A hoist rope in a walking trainer runs over several rope wheels between its winch and the patient. All are the same piece; 240 are needed a year.

Taking the rope's plane as datum:
- The rope is polyester, 8 mm thick, and its centre line must run at a radius of 40 mm.
- The wheel turns on two sealed 6200 bearings (10 × 30 × 9 mm) side by side, together reaching 9 mm to each side of the datum.
- It runs in a slot 28 mm wide, whose ends stand 46 mm from the axis and whose corners are rounded to 7 mm. The rope must not be able to drop between rim and slot.
- The rope pulls with up to 1,470 N and may turn through 180°, so the bearings carry 2,940 N.
- It rocks to and fro with every step, indoors, and should be light to turn.
- At the last wheel the patient's sway draws the rope out of its plane. A guide about 35 mm below the axis lets it move 3 mm to each side, a lean of about 5°.

The rope's path fixes the groove: its floor lies at a radius of 36 mm, so an 8 mm rope runs at 40. The groove's radius is 4.3 mm, a little over the rope's own 4, so the rope is supported without being pinched. The rim is 86 mm across. That leaves 3 mm to the slot's end, too little for the rope to slip through.

The groove's edges are shaped for the last wheel. The straight walls leave 0.3 mm beside the rope, so it would meet a sharp edge of the rim at a lean of about 1°, and the sway takes it to 5°. That would chafe the rope that holds the patient. Both edges of the groove are therefore rounded to 2.5 mm and polished, so the leaning rope bears on a smooth curve. The rounding takes up nearly all of the 2.7 mm of straight wall; the rim stays 86 mm across.

I turn it from 6061 bar, which is light enough to follow each step. Both bearings sit in one 29.98 mm bore, a light press fit, against a 3 mm shoulder at one side. The whole seat is therefore bored in one chucking, and the two bearings line up. Each carries 2,940 / 2 = 1,470 N. The body is 24 mm wide, which leaves 2 mm to each side of the slot. In the slot's rounded corners the square rim clears by 0.6 mm. The bore is 3 mm deeper than the bearings on its open side, with a small lead-in for pressing.

The part in CadQuery (millimetres):

```python
"""Sheave."""

import cadquery as cq

SEAT_GRIP = 0.02
ROPE_D = 8
SHEAVE_R = 40
SHEAVE_D = 86
SHEAVE_W = 24

groove, rim, half = 4.3, SHEAVE_D / 2, SHEAVE_W / 2
edge = 2.5  # rounds the groove's edges, which are polished, for the swaying rope
root, seat = SHEAVE_R - ROPE_D / 2, (30 - SEAT_GRIP) / 2

sheave = (
    cq.Workplane("XZ")
    .moveTo(12.5, -half)
    .lineTo(rim, -half)
    .lineTo(rim, -groove - edge)
    .tangentArcPoint((rim - edge, -groove), relative=False)
    .lineTo(root + groove, -groove)
    .threePointArc((root, 0), (root + groove, groove))
    .lineTo(rim - edge, groove)
    .tangentArcPoint((rim, groove + edge), relative=False)
    .lineTo(rim, half)
    .lineTo(seat + 0.3, half)
    .lineTo(seat, half - 0.3)
    .lineTo(seat, -9)  # seat for two 6200
    .lineTo(12.5, -9)
    .close()
    .revolve(360, (0, 0), (0, 1))
)

result = sheave
```
